This is the underside of a 2.5 kg drone's nose. The drone lands on its belly. Datum: x from the centre line, y forward, z up from the belly; mm.

- Body face at y 168, outline 74 wide, and 90 wide above z 42, where the wing's root begins: holes 3.3 across, 4 deep, at x ±9, z 4.4; pilot holes for 2.9 tapping screws at x ±28, z 48.
- Hatch seam above: z 60 at y 175, 54 at 235, 45 at 262, 32 at 282, 28 from 300 on.
- The hatch's latches hook outward under ledges: edge x ±31, underside z 47 at y 243; edge x ±27, z 23 at y 305. The hatch must not slide forward until its front is lifted.
- Equipment tray, underside z 9, screwed to the body too: 2.2 tapping screws into the nose at x ±19.5, y 182 and 254.
- Stop a 620 g battery, 44 wide, front face y 308, underside z 13.5, at 9 g.
- Let cooling air in.
- Close the nose before y 360.
- 12 a year.

Nine g on 620 g is 55 N, and it arrives where the nose is shallow, at the chin. I stop the pack with two upright cheeks, 1.2 mm thick, from the keel to the seam. Each stands on two gussets that run 18 mm forward into the chin, so the push goes into the shell along its length. The 20 mm between the cheeks stays open for air from two 3 mm slots in the belly.

A dozen double-curved shells with bosses and ledges inside suit powder printing in PA12. The skin is 0.74 mm, with shallow ribs to 2 mm from the outside. It prints open side up, so powder falls out freely and the pins lie along the layers.

Two 3 mm pins at the keel locate the nose, and two lugs at z 48 take the screws: pins below and screws above keep it from hinging down under the battery. When the pack pushes forward, the pins would slide out and the joint open at the keel; the tray holds it there, as it is screwed to both nose and body. The push comes 27 mm below the nose's screws and the tray lies 39 mm below them, so the tray takes 55 × 27 / 39 = 38 N, on four screws in the nose. A small block ahead of each front ledge holds the hatch back until it is lifted.

CAD program (CadQuery, mm):

```python
"""Lower nose. Under the hatch, located on the body by two pins at the keel, and screwed to it on top."""

import math
import cadquery as cq

BODY_SKIN = 0.74
CONE_SKIN, CONE_ROWS = 0.85, 4  # the fuselage's first rows, round the boom's socket
RIB, GRID_Y = 0.72, 42  # triangular grid inside every skin: its width and first line
GRID_PITCH = 30
BODY_GRID_DEPTH = 2  # from the outside
EDGE, CAMBER, INCIDENCE = 0.9, 0.028, 2.5  # trailing edge
SEAMS = (97, 230, 417, 607)
HINGE_Y, HINGE_Z = 35, 48.5
CENTRE = [(-24, 238, -19, 33, 0), (-12, 238, -19, 33, 0), (0, 238, -19, 33, 0), (11, 238, -17, 33, 0),
          (21, 237, -12, 33, 0), (29.5, 233.5, -8.5, 32.5, 0), (37, 224, -6.3, 31, 0),
          (44, 210, -4.8, 28.6, 0), (53, 197.5, -3.7, 26.2, 0), (65, 187.5, -3, 24, 0), (80, 180.5, -2.5, 22.3, 0), (SEAMS[0], 177, -2, 21.5, 0)]
PANEL = [CENTRE[-1], (SEAMS[1], 170, 2, 20.2, 0), (SEAMS[2], 155, 10, 17.4, 0), (SEAMS[3], 137, 22, 13.8, 0)]
POD = [(-22, 9, 31, 49, 2, 2, 0), (-11, 12, 29.5, 49.7, 2, 2, 0), (5, 18, 26, 51, 2.2, 2, 0),
       (27, 25.5, 16.5, 53.2, 2.6, 2.4, 0.02), (55, 32, 6, 56.5, 3.2, 3.2, 0.06),
       (85, 35.5, 1, 61, 3.8, 4.4, 0.09), (115, 36.7, 0.1, 66.5, 4, 5.4, 0.1),
       (145, 37, 0, 72, 4, 6, 0.1), (175, 37, 0, 76.5, 4, 6, 0.1), (205, 37, 0, 80.3, 4, 6, 0.1),
       (235, 36.8, 0.2, 83, 4, 6, 0.1), (262, 36.2, 1.2, 84, 4, 6, 0.1), (285, 35.2, 3.8, 82, 3.8, 6, 0.09), (304, 33.4, 8, 76.5, 3.5, 5.8, 0.07),
       (319, 30.3, 13.3, 69, 3.2, 5.3, 0.05), (331, 25.8, 18.8, 61, 2.9, 4.5, 0.03),
       (340.5, 19.3, 24.5, 53, 2.6, 3.5, 0.01), (346.5, 11.8, 29.8, 46.2, 2.2, 2.6, 0),
       (349.5, 4, 35, 41, 2, 2, 0)]
HATCH_HALF = 45
SHELF = 4
RIM = 1.2
PARTING = [(80, 60), (175, 60), (235, 54), (262, 45), (282, 32), (300, 28), (360, 28)]  # y, z
NOSE_BACK = 168
HATCH_CLIPS = [(106, HATCH_HALF - SHELF - 1.5, 54, 63), (243, 31, 47, 58), (305, 27, 23, 34)]  # y, catch edge x, catch z, root z
NOSE_SCREW_X, NOSE_SCREW_Z, NOSE_LUG = 28, 48, 3
KEEL_PIN_X, KEEL_PIN_Z, KEEL_PIN_D = 9, 4.4, 3
LAST_FRAME = GRID_Y + 9 * GRID_PITCH + RIB / 2
SIDE_X = 26  # where the grid of crown and belly gives way
PLAY = 0.3
CLIP_WIDE = 5
TRAY_Z = 9
NOSE_BOSSES = [(19.5, 182), (19.5, 254)]
BATTERY = (44, 154, 44)
BATTERY_Y = 231
STOP_XS, STOP_THICK, STOP_GUSSET = (10, 19), 1.2, 18  # the pack's forward stop in the nose, and its gussets
BATTERY_FRONT = BATTERY_Y + BATTERY[1] / 2 + PLAY


def block(x0, x1, y0=-600, y1=600, z0=-100, z1=250):
    return cq.Workplane(origin=(x0, y0, z0)).box(x1 - x0, y1 - y0, z1 - z0, centered=False)


def along_y(d, y0, y1, x=0, z=0):
    return cq.Workplane("XZ", origin=(x, y0, z)).circle(d / 2).extrude(y0 - y1)


def along_z(d, z0, z1, spots):
    return cq.Workplane(origin=(0, 0, z0)).pushPoints(spots).circle(d / 2).extrude(z1 - z0)


OUTER, INNER, CORE = range(3)  # outside of the skin, inside of the skin, crest of the ribs
STEPS, INNER_STEPS, HOOP_STEPS = 6, 8, 16  # spline spans on each side of a wing section, outside and inside, and round half the fuselage


def half_depth(thick, f):
    """Half the thickness of a NACA four-digit section at the fraction f of its chord."""
    return 5 * thick * (0.2969 * math.sqrt(f) - 0.126 * f - 0.3516 * f**2 + 0.2843 * f**3 - 0.1036 * f**4) + EDGE / 2 * f


def cambered(row, y):
    """Height of the wing's mean line, which passes through the aileron hinge at every station."""
    _, le, te, _, rise = row

    def arch(at):
        f = (le - at) / (le - te)
        return CAMBER * (le - te) * f * (1 - f) * (4.9 - 2 * f)

    return HINGE_Z + rise + (y - HINGE_Y) * math.tan(math.radians(INCIDENCE)) + arch(y) - arch(HINGE_Y)


def row_at(rows, x):
    a, b = next((pair for pair in zip(rows, rows[1:]) if x <= pair[1][0]), rows[-2:])
    return [u + (v - u) * (x - a[0]) / (b[0] - a[0]) for u, v in zip(a, b)]


def last_fraction(thick, least):
    """The part of a section's chord behind which less than least is left to each side."""
    return max(k / 1000 for k in range(300, 1001) if half_depth(thick, k / 1000) >= least)


def foil(row, sunk=0, least=0):
    """Points of a wing section, from the lower trailing edge round the nose. It is thinner by sunk, and ends where less than least is left."""
    x, le, te, thick, _ = row
    end = last_fraction(thick, least)
    points = []
    for k in range(-STEPS, STEPS + 1):
        f = end * (k / STEPS) ** 2
        y = le - (le - te) * f - 1.5 * sunk * max(1 - f / 0.3, 0) ** 2
        depth = half_depth(thick, f) * (1 - sunk / half_depth(thick, max(f, 0.3)))
        points.append(cq.Vector(x, y, cambered(row, y) + math.copysign(depth, k)))
    return points


def spline(points, tangents=None):
    return cq.Edge.makeSpline(points, tangents, parameters=list(range(len(points))), scale=False)


def on_skin_curve(row, least):
    """Points of a wing section's outer curve itself, so that the wall under it comes out even."""
    curve, end = spline(foil(row)), math.sqrt(last_fraction(row[3], least))
    return [curve.positionAt(STEPS * (1 + end * k / INNER_STEPS), mode="parameter") for k in range(-INNER_STEPS, INNER_STEPS + 1)]


def hoop(row):
    """Points of the right half of a fuselage section, from crown to keel."""
    y, half, keel, crown, below, above, lean = row
    points = []
    for k in range(HOOP_STEPS + 1):
        c, s = math.sin(k * math.pi / HOOP_STEPS), math.cos(k * math.pi / HOOP_STEPS)
        n = below + (above - below) * (1 + s) / 2
        r = (abs(c) ** n + abs(s) ** n) ** (-1 / n)
        points.append(cq.Vector(half * r * c * (1 - lean * r * s), y, (keel + crown) / 2 + (crown - keel) / 2 * r * s))
    return points


def moved_in(rings, depth, nose=0):
    """The points of a loft's sections, moved square to its surface; the one on a leading edge goes further by nose."""
    step = lambda items, i: (items[max(i - 1, 0)], items[min(i + 1, len(items) - 1)])
    out = []
    for j, ring in enumerate(rings):
        before, after = step(rings, j)
        out.append([p - (step(ring, k)[1] - step(ring, k)[0]).cross(after[k] - before[k]).normalized() * (depth + nose * (k == INNER_STEPS))
                    for k, p in enumerate(ring)])
    return out


def in_section(outside, inside):
    """The point in the plane of its own section that lies as deep under the surface as inside does."""
    shift = inside - outside
    flat = cq.Vector(0, shift.y, shift.z)
    return outside + flat * (shift.Length / flat.Length) ** 2


def lofted(rings, tangents=lambda ring: None):
    wires = [cq.Wire.assembleEdges([spline(r, tangents(r)), cq.Edge.makeLine(r[-1], r[0])]) for r in rings]
    return cq.Workplane(obj=cq.Solid.makeLoft(wires))


def wing_sections(rows, layer):
    if layer == OUTER:
        return [foil(r) for r in rows]
    if layer == CORE:
        return [foil(r, BODY_GRID_DEPTH, BODY_GRID_DEPTH + 0.3) for r in rows]
    outside = [on_skin_curve(r, BODY_SKIN + 0.3) for r in rows]
    return [list(map(in_section, outside[j], ring)) if j in (0, len(rows) - 1) else ring
            for j, ring in enumerate(moved_in(outside, BODY_SKIN, 0.15))]


def pod_form(layer):
    outside = [hoop(r) for r in POD]
    cone, rest = (moved_in(outside, (0, skin, BODY_GRID_DEPTH)[layer]) for skin in (CONE_SKIN, BODY_SKIN))
    rings = cone[:CONE_ROWS] + rest[CONE_ROWS : (None, -1, -3)[layer]]
    rings[0] = [cq.Vector(p.x, POD[0][0], p.z) for p in rings[0]]
    rings[-1] = [cq.Vector(p.x, min(q.y for q in rings[-1]), p.z) for p in rings[-1]]
    rings = [[cq.Vector(p.x * (0 < k < HOOP_STEPS), p.y, p.z) for k, p in enumerate(r)] for r in rings]
    return lofted(rings, lambda r: [cq.Vector(r[1].x, 0, 0), cq.Vector(-r[-2].x, 0, 0)])


def fuselage_form(layer):
    """Right half of the fuselage, blended into the wing's centre section."""
    wing = lofted(wing_sections([*CENTRE, row_at(PANEL, 115), row_at(PANEL, 135)], layer))
    return wing.intersect(block(0, SEAMS[0] + 3 * layer)).union(pod_form(layer))


def rib_grid(x0, x1, y0, y1, first=GRID_Y):
    """Walls on a triangular grid, standing between x0 and x1 and from y0 to y1; first is the y of one of its lines."""
    side, radius = 2 * GRID_PITCH / math.sqrt(3), 2 * GRID_PITCH / 3 - RIB
    rows = range(math.floor((y0 - first) / GRID_PITCH), math.ceil((y1 - first) / GRID_PITCH))
    columns = range(math.floor(2 * x0 / side), math.ceil(2 * x1 / side) + 1)
    triangle = [(radius * math.cos(math.radians(a)), radius * math.sin(math.radians(a))) for a in (0, 120, 240, 0)]
    places = [cq.Location((i * side / 2, first + GRID_PITCH * (j + (1 if (i + j) % 2 else 2) / 3), 0), (0, 0, 1), 90 if (i + j) % 2 else -90)
              for i in columns for j in rows]
    grid = (
        cq.Sketch()
        .push([((x0 + x1) / 2, (y0 + y1) / 2)])
        .rect(x1 - x0, y1 - y0)
        .reset()
        .push(places)
        .polygon(triangle, mode="s")
        .reset()
    )
    return cq.Workplane().placeSketch(grid).extrude(150)


def nose_grid(y0, y1):
    """Upright walls for crown and belly."""
    return rib_grid(-5, SIDE_X + 1, y0, y1)


def ribbed_room(inner, core, walls, solid):
    """The air inside a skin. The core cuts the walls down to shallow ribs; solid is what else stands inside."""
    ribs = walls.cut(core)
    room = inner.cut(cq.Workplane().add(ribs).add(solid))
    return cq.Workplane(obj=max(room.solids().vals(), key=lambda s: s.Volume()))  # closed crumbs between the ribs print solid


def above_parting(lift=0):
    """All above the seam between the hatch and what it lies on."""
    points = [*((y, z + lift) for y, z in PARTING), (PARTING[-1][0], 120), (PARTING[0][0], 120)]
    side = (
        cq.Sketch()
        .polygon([*points, points[0]])
        .vertices(cq.selectors.BoxSelector((PARTING[1][0] - 1, 0, -1), (PARTING[-2][0] + 1, 100, 1)))
        .fillet(40)
        .reset()
    )
    return cq.Workplane("YZ", origin=(-60, 0, 0)).placeSketch(side).extrude(120)


def hatch_catch(y, x, z, _):
    return block(x, HATCH_HALF + 1, y - 4, y + 4, z, z + 8)


def hatch_stop(y, x, z, _):
    """Ahead of a clip: the hatch can't slide forward until its front is lifted."""
    return block(x - 2, HATCH_HALF + 1, y + CLIP_WIDE / 2 + 2 * PLAY, y + 5, z, z + 8)


def keel_lug(y0, y1):
    return block(KEEL_PIN_X - 3.5, KEEL_PIN_X + 3.5, y0, y1, -1, KEEL_PIN_Z + 3)


def nose_lug(y0, y1):
    """Stands on the wing's lower skin, and carries the screw from which the nose and the battery hang."""
    return (
        cq.Workplane("XZ", origin=(0, y1, 0))
        .polyline([(NOSE_SCREW_X - 3.5, NOSE_SCREW_Z - 3), (NOSE_SCREW_X + 6, 40.5), (HATCH_HALF + 1, 40.5), (HATCH_HALF + 1, NOSE_SCREW_Z + 5),
                   (NOSE_SCREW_X - 1.5, NOSE_SCREW_Z + 5), (NOSE_SCREW_X - 3.5, NOSE_SCREW_Z + 3)])
        .close()
        .extrude(y1 - y0)
    )


def battery_stop():
    """A cheek from keel to rim ahead of the pack, on two gussets into the chin; the cooling air passes between the two cheeks."""
    face, top = BATTERY_FRONT + STOP_THICK, PARTING[-1][1] + 1
    gusset = [(face, 0), (face, top), (face + STOP_GUSSET, top - STOP_GUSSET / 2), (face + STOP_GUSSET, 0)]
    stop = block(STOP_XS[0], HATCH_HALF, BATTERY_FRONT, face, 0, top)
    for x in STOP_XS:
        stop = stop.union(cq.Workplane("YZ", origin=(x, 0, 0)).polyline(gusset).close().extrude(STOP_THICK))
    return stop


def zone(wall):
    return block(-5, HATCH_HALF - wall, NOSE_BACK - wall, 400).cut(above_parting(wall))


# ends chamfered to find the holes
keel_pin = along_y(KEEL_PIN_D, NOSE_BACK - 3, NOSE_BACK + 1.5, KEEL_PIN_X, KEEL_PIN_Z).edges("%CIRCLE").chamfer(0.3)
walls = (
    nose_grid(NOSE_BACK - 2, LAST_FRAME)
    .union(block(-5, 50, NOSE_BACK - 2, NOSE_BACK + RIM))
    .union(above_parting(-RIM))
    .cut(above_parting(2))
)
solid = (
    along_z(5.6, -1, TRAY_Z, NOSE_BOSSES)
    .union(hatch_catch(*HATCH_CLIPS[1]))
    .union(hatch_catch(*HATCH_CLIPS[2]))
    .union(hatch_stop(*HATCH_CLIPS[-1]))
    .union(battery_stop())
    .union(keel_lug(NOSE_BACK - 1, NOSE_BACK + 2))
    .union(nose_lug(NOSE_BACK - 1, NOSE_BACK + NOSE_LUG))
)
half = (
    fuselage_form(OUTER)
    .intersect(zone(0))
    .cut(along_z(1.7, 3, TRAY_Z + 1, NOSE_BOSSES))
    .cut(along_y(3.3, NOSE_BACK - 2, NOSE_BACK + 5, NOSE_SCREW_X, NOSE_SCREW_Z))
    .cut(block(5, 8, 305, 318, 0, 20))  # air inlet
    .union(keel_pin)
    .cut(ribbed_room(fuselage_form(INNER).intersect(zone(BODY_SKIN)), fuselage_form(CORE), walls, solid))
)

result = half.union(half.mirror("YZ"), glue=True)
```
